The control panel of a laboratory hotplate needs a face that wipes clean and hides four flush M3 screw heads, at x -66 and 12, y -17 and 12 mm from the midpoint between the two knobs. From that point the panel's flat reaches 82.5 mm to each side, 23 mm up and 21.5 mm down, and its lower edge bows to 43 mm down in the middle. A recess 0.5 mm deep in this flat takes the piece: it reaches 82.3 mm to each side, 20.3 mm up and 20.8 mm down, and bows to 39.8 mm down in the middle. Two controls at x ±44 mm have washers up to 15 mm across under 25 mm knobs, and lugs keyed into 3.4 mm holes through the panel at x -51.8 and 32 mm, y 0. Two lamp lenses of 3.3 mm stand at y 8 and -9 mm. It meets splashes and up to 60 C, and 4,000 are needed a year.

Nothing loads this piece, so a 0.5 mm polycarbonate film with adhesive on its back is enough. It wipes clean and covers the screw heads without fixings of its own. A steel-rule die cuts the outline and all four holes in one stroke, so they stay in register.

The film is 164 mm wide and reaches 20 mm up and 20.5 mm down at the sides. Its lower edge bows a further 19 mm, to follow the panel's edge while staying on the flat. This leaves 0.3 mm of play in the recess at the sides, top and bottom.

The control holes are 16 mm: they clear the 15 mm washers, so the nuts clamp the panel and not the film, and the 25 mm knobs hide them. The film covers the right-hand lug hole, but at the left-hand control its own hole reaches out to x -52 and bares 1.9 mm of the 3.4 mm lug hole. A splash that runs under the knob could get through there to the live parts behind the panel, so that lug hole is filled with neutral-cure silicone over the control's lug once the nut is tight. The silicone is wiped flush and sets before the film is laid. The lamp holes are 3.5 mm, which leaves 0.1 mm round each lens.

The model, in FreeCAD:

```python
"""Overlay."""

import FreeCAD as App
import Part
from FreeCAD import Vector

OVERLAY_W, OVERLAY_TOP, OVERLAY_BOTTOM = 164, 20, -20.5
OVERLAY_CHORD, OVERLAY_BOW = 129, 19
OVERLAY_T = 0.5
KNOB_X = 44
STIR_AT, HEAT_AT = (-KNOB_X, 0), (KNOB_X, 0)
LAMPS, LENS_D = [(0, 8), (0, -9)], 3.3
LENS_PLAY = 0.2
NUT_HOLE = 16  # bares part of the left-hand lug hole, which is filled with silicone before the film is laid


def bowed(width, near, far, chord, bow):
    """An outline between y = near and y = far whose near edge bows out over a chord."""
    points = [
        Vector(chord / 2, near, 0),
        Vector(width / 2, near, 0),
        Vector(width / 2, far, 0),
        Vector(-width / 2, far, 0),
        Vector(-width / 2, near, 0),
        Vector(-chord / 2, near, 0),
    ]
    arc = Part.Arc(points[-1], Vector(0, near - bow, 0), points[0])
    return Part.Wire(Part.makePolygon(points).Edges + [arc.toShape()])


outline = bowed(OVERLAY_W, OVERLAY_BOTTOM, OVERLAY_TOP, OVERLAY_CHORD, OVERLAY_BOW)
holes = [Part.makeCylinder(NUT_HOLE / 2, OVERLAY_T, Vector(x, y, 0)) for x, y in [STIR_AT, HEAT_AT]]
holes += [Part.makeCylinder((LENS_D + LENS_PLAY) / 2, OVERLAY_T, Vector(x, y, 0)) for x, y in LAMPS]
overlay = Part.Face(outline).extrude(Vector(0, 0, OVERLAY_T)).cut(Part.makeCompound(holes))

# A single solid is left after the holes are cut
result = overlay.Solids[0]
Part.show(result)
```
